A motion platform's electrics, about 5 kg, are wired on the bench and dropped into its base as one unit; this part carries them. From its middle, x across and y rearward, M4 fixings are needed for drives at x 0, 70, 140 and y -5, 155; a supply at (-28, -67) and (58, -67); rails at (-145, -77), (-45, -77), (-95, -163) and (5, -163); and ducts at (±211.5, ±150) and (±175, 200). A board on M3 standoffs sits at x 79.5, 184.5 and y -109, -29. Cables rise through 25 mm grommets at x 0, 70, 140, y 200. It stands on six M4 standoffs, at (±183, 125), (±183, -200), (-33, -1) and (105, -1). M5 earth studs go at (-183, -120) and (-42, 115). Metal cases must earth through it. Indoors, 100 a year.

Everything stands on one level and the six standoffs support it, so a flat sheet will do, without bends. I make it 450 x 430 x 2 mm, which takes in the ducts along three edges.

Galvanised DX51D needs no paint. Bare zinc lets the supply's case earth through its feet, where a coating would have to be masked.

The underside can't be reached once the tray is in, so the 18 M4 fixings are clinch nuts in 5.4 mm holes. The board's standoffs and the earth studs are pressed in too. The six mounting holes are 4.5 mm, for M4 screws from above.

All holes are laser-cut in one go. The three cable holes leave only 2.5 mm of sheet to the rear edge, just enough for a grommet's lip. Brushing breaks the outer edges by 0.3 mm; clinch holes stay square so that the inserts grip.

The model, in CadQuery:

```python
"""Tray. The solid lies about its own middle, with its underside at z = 0. The places listed below are the machine's: their y counts from 595 mm behind that middle."""

import cadquery as cq

EDGE_BREAK = 0.3  # on the cut edges of panels that are too large to tumble, which are brushed; clinch holes stay square
CLEAR = {3: 3.4, 4: 4.5, 5: 5.5, 6: 6.6, 8: 9, 10: 11}  # clearance holes, ISO 273 medium
HUB_Y, FRONT_LEG_X, REAR_LEG_Y = -45, 396, 535
FRONT_LEG_Y = HUB_Y - FRONT_LEG_X
BAY = 310  # between two cross tubes of the base's frame; the front one lies under the tray's two middle standoffs
BASE_CROSS_Y = [FRONT_LEG_Y - BAY / 2, FRONT_LEG_Y + BAY / 2, (FRONT_LEG_Y + REAR_LEG_Y) / 2, REAR_LEG_Y - BAY / 2, REAR_LEG_Y + BAY / 2]
CABLE_WAY_D = 25
TRAY, TRAY_T, TRAY_Y = (450, 430), 2, -595
STANDOFF_D = {3: 4.2, 4: 7.1}
CLINCH_HOLE = 5.4
TRAY_SCREWS = [(sx * 183, y) for sx in (-1, 1) for y in (-470, -795)] + [(x, BASE_CROSS_Y[0]) for x in (-33, 105)]
DRIVE_X = [0, 70, 140]
DRIVE_Y = -520
DRIVE_EARS = 160
SIDE_DUCT_X = 211.5
REAR_DUCT_Y = -395
SIDE_DUCT_SCREWS, REAR_DUCT_SCREWS = 300, 350
SUPPLY_AT = (15, -662)
SUPPLY_EARS = 86
RAIL_SCREWS = 100
DEVICE_RAIL = (-95, -672)
BLOCK_RAIL = (-45, -758)
RAILS = [DEVICE_RAIL, BLOCK_RAIL]
BOARD = (115, 90)
BOARD_AT = (132, -664)
BOARD_HOLES = [(sx * (BOARD[0] / 2 - 5), sy * (BOARD[1] / 2 - 5)) for sx in (-1, 1) for sy in (-1, 1)]
TRAY_STUDS = [(-183, -715), (-42, -480)]  # earth for the tray and for the drives
SCREW_PLACES = {  # M4 clinch nuts in the tray
    "drive": [(x, DRIVE_Y + s * DRIVE_EARS / 2) for x in DRIVE_X for s in (-1, 1)],
    "supply": [(SUPPLY_AT[0] + s * SUPPLY_EARS / 2, SUPPLY_AT[1]) for s in (-1, 1)],
    "duct": [(sx * SIDE_DUCT_X, TRAY_Y + s * SIDE_DUCT_SCREWS / 2) for sx in (-1, 1) for s in (-1, 1)] + [(s * REAR_DUCT_SCREWS / 2, REAR_DUCT_Y) for s in (-1, 1)],
    "rail": [(x + s * RAIL_SCREWS / 2, y) for x, y in RAILS for s in (-1, 1)],
}
DRIVE_WAYS = [(x, REAR_DUCT_Y) for x in DRIVE_X]  # through floor, tray and duct

BOARD_SCREWS = [(BOARD_AT[0] + x, BOARD_AT[1] + y) for x, y in BOARD_HOLES]
TRAY_NUTS = [place for places in SCREW_PLACES.values() for place in places]

part = (
    cq.Workplane("XY")
    .rect(*TRAY)
    .extrude(TRAY_T)
    .edges("|Z")
    .fillet(3)
    .faces("<Z or >Z")
    .edges()
    .chamfer(EDGE_BREAK)
)

in_product = cq.Workplane("XY", origin=(0, -TRAY_Y, 0))
for d, places in [
    (CLINCH_HOLE, TRAY_NUTS),
    (5, TRAY_STUDS),
    (CLEAR[4], TRAY_SCREWS),
    (STANDOFF_D[3], BOARD_SCREWS),
    (CABLE_WAY_D, DRIVE_WAYS),
]:
    part = part.cut(in_product.pushPoints(places).circle(d / 2).extrude(TRAY_T))

result = part
```
